The owner picks up a 10.6 kg robotic mower with one hand, by its tail. Please design what the hand holds.

It stands on a flat saddle of the mower's lid. Take that face as z = 0, the drive axle as x = 0 (tail positive) and the centreline as y = 0, in mm. The saddle ends at x = 106 and y = ±109. It has blind holes for 4.2 x 16 screws, with 8 mm heads, at (69, ±83) and (94, ±83).

Between them a console fills y = ±62 up to x = 104. Overhead, a floating shell comes down to z = 33 and can reach back to x = 130. Behind the saddle there is free air, and the hand needs it. Stay ahead of x = 165.

Allow for a jerk of three times the weight, about 300 N. Rain, sun and muddy gloves are normal. Volume: 20,000 a year.

The hand must hold behind the saddle while the screws are ahead of it, so the handle is a U. Two arms, 28 mm wide, run past the console, and a bar 17 mm wide joins them at x = 145 to 162. That leaves 138 mm between the arms and about 39 mm for the fingers ahead of the bar. A gloved hand wants at least 35 mm, and a bar at x = 130 would leave it only 24 mm.

It is injection moulded in glass-filled polypropylene, which is stiff and takes no harm from water. Sun turns plain polypropylene brittle, so the grade must be UV-stabilised. The arms are open channels 24 mm high with 3 mm walls, so they cool evenly and leave the mould downward. Chamfers of 3.5 mm ease the top edges. The fingers lift on the bar's underside, and there an open channel would have two edges only 3 mm wide, which cut into the hand. Rounding them would leave them just as narrow. So the middle 120 mm of the bar, where the hand holds, is closed below and hollowed from the rear, by a slide in the mould. Its underside is 17 mm wide, with 3.5 mm chamfers along both edges. The hollow's own narrow edges face the rear, where the hand doesn't pull, and rain runs out there. The walls round it are 3 to 5 mm thick, thinning to about 1.5 mm at the rear edges, and four ribs brace them.

With 300 N spread over a hand's width, the bar bends with about 7 N m, which gives roughly 7 MPa. The arms carry more: just behind its rear screw, each bends with about 8 N m, which gives roughly 11 MPa. The jerk also levers on the screws: each rear one pulls with about 330 N. Their heads sit in recesses on a 3 mm floor, which leaves 13 mm of thread in the lid.

The model, in CadQuery:

```python
"""Handle. The saddle's face, z = 0 in the brief, lies at z = 194 here."""

import math
import cadquery as cq

DRAFT = 1.0
SIDES = (-1, 1)  # the mower's left, then its right
LARGE = (4.2, 16, 8, 3.5, 3.3, 4.7, 9)
TUB_DRAFT = 2
SADDLE_Z = 194
HANDLE = [(54, 97, 6), (162, 97, 14)]
HANDLE_GAP, HANDLE_TOP, HANDLE_WALL = (40, 145, -69, 69, 12), 218, 3
GRIP_W, GRIP_HOLLOW, GRIP_BEVEL = 120, (14, 13), 3.5  # the bar is closed below over this width; height and depth of the hollow in its back
HANDLE_SCREWS = [(69, 83), (94, 83)]


def tan(degrees):
    return math.tan(math.radians(degrees))


def pairs(places):
    """Each place on the +y side with its twin on the -y side."""
    return [(p[0], side * p[1], *p[2:]) for p in places for side in SIDES]


def outline(front, rear, z, inset=0.0):
    """A level outline through the corners (x, y, radius) and their twins at -y, moved inward by inset."""
    (x0, y, r0), (x1, _, r1) = front, rear
    x0, x1, y, r0, r1 = x0 + inset, x1 - inset, y - inset, r0 - inset, r1 - inset
    return (
        cq.Workplane("XY", origin=(0, 0, z))
        .moveTo(x0 + r0, -y)
        .lineTo(x1 - r1, -y)
        .tangentArcPoint((r1, r1))
        .lineTo(x1, y - r1)
        .tangentArcPoint((-r1, r1))
        .lineTo(x0 + r0, y)
        .tangentArcPoint((-r0, -r0))
        .lineTo(x0, r0 - y)
        .tangentArcPoint((r0, -r0))
        .close()
        .val()
    )


def rounded_prism(front, rear, z0, z1, inset0, inset1):
    """A drafted block with rounded corners, inset by inset0 at z0 and by inset1 at z1."""
    wires = [outline(front, rear, z0, inset0), outline(front, rear, z1, inset1)]
    return cq.Workplane(obj=cq.Solid.makeLoft(wires, True))


def prism(plane, origin, length, width, height, draft=DRAFT, past=0.0):
    """A drafted block that is length x width at origin and narrows along height; past runs it on beyond origin."""
    back, grow, shrink = math.copysign(past, height), 2 * past * tan(draft), 2 * abs(height) * tan(draft)
    return (
        cq.Workplane(plane, origin=origin)
        .workplane(offset=-back)
        .rect(length + grow, width + grow)
        .workplane(offset=height + back)
        .rect(length - shrink, width - shrink)
        .loft(ruled=True)
    )


def handle_body(inset):
    z0, z1 = SADDLE_Z - inset, HANDLE_TOP - inset
    bar = rounded_prism(*HANDLE, z0, z1, inset - inset * tan(TUB_DRAFT), inset + (z1 - SADDLE_Z) * tan(TUB_DRAFT))

    x0, x1, _, y, r = HANDLE_GAP
    z0, z1 = SADDLE_Z - 5, HANDLE_TOP + 1
    gap = rounded_prism((x0, y, r), (x1, y, r), z0, z1, -inset, -inset - (z1 - z0) * tan(TUB_DRAFT))
    bar = bar.cut(gap).faces(">Z").edges().chamfer(3.5 - 0.6 * inset)

    radius, floor = (LARGE[2] + 1.5 + 1.7 * inset) / 2, SADDLE_Z + HANDLE_WALL - inset * 2
    high = HANDLE_TOP + 1 - floor
    for x, y in pairs(HANDLE_SCREWS):
        bar = bar.cut(cq.Workplane(obj=cq.Solid.makeCone(radius, radius + high * tan(DRAFT), high, cq.Vector(x, y, floor))))
    return bar


def make_handle():
    """The arms are open below. The grip in the middle of the bar is open to the rear, where a slide forms it."""
    (high, deep), front, rear = GRIP_HOLLOW, HANDLE_GAP[1], HANDLE[1][0]
    x0, x1 = HANDLE_GAP[0], rear + 5
    grip = prism("XY", ((x0 + x1) / 2, 0, SADDLE_Z - 5), x1 - x0, GRIP_W, HANDLE_TOP - SADDLE_Z + 6, -TUB_DRAFT)
    handle = handle_body(0).cut(handle_body(HANDLE_WALL).cut(grip))

    # The grip's hollow with its ribs, and the bevels under it for the fingers
    middle = (SADDLE_Z + HANDLE_TOP) / 2
    handle = handle.cut(prism("YZ", (rear, 0, middle), GRIP_W - 2 * HANDLE_WALL, high, -deep, past=1))
    for y in (-45, -15, 15, 45):
        handle = handle.union(prism("YZ", (rear - deep - 1, y, middle), 2, high + 2, deep - 0.5, 0.5))
    for x in (front + GRIP_BEVEL - 10, rear - GRIP_BEVEL + 10):
        handle = handle.cut(prism("XY", (x, 0, SADDLE_Z), 20, GRIP_W - 8, GRIP_BEVEL, 45, past=1))

    screws = (
        cq.Workplane("XY", origin=(0, 0, SADDLE_Z - 1))
        .pushPoints(pairs(HANDLE_SCREWS))
        .circle(LARGE[5] / 2)
        .extrude(HANDLE_TOP - SADDLE_Z + 2)
    )
    return handle.cut(screws)


result = make_handle()
```
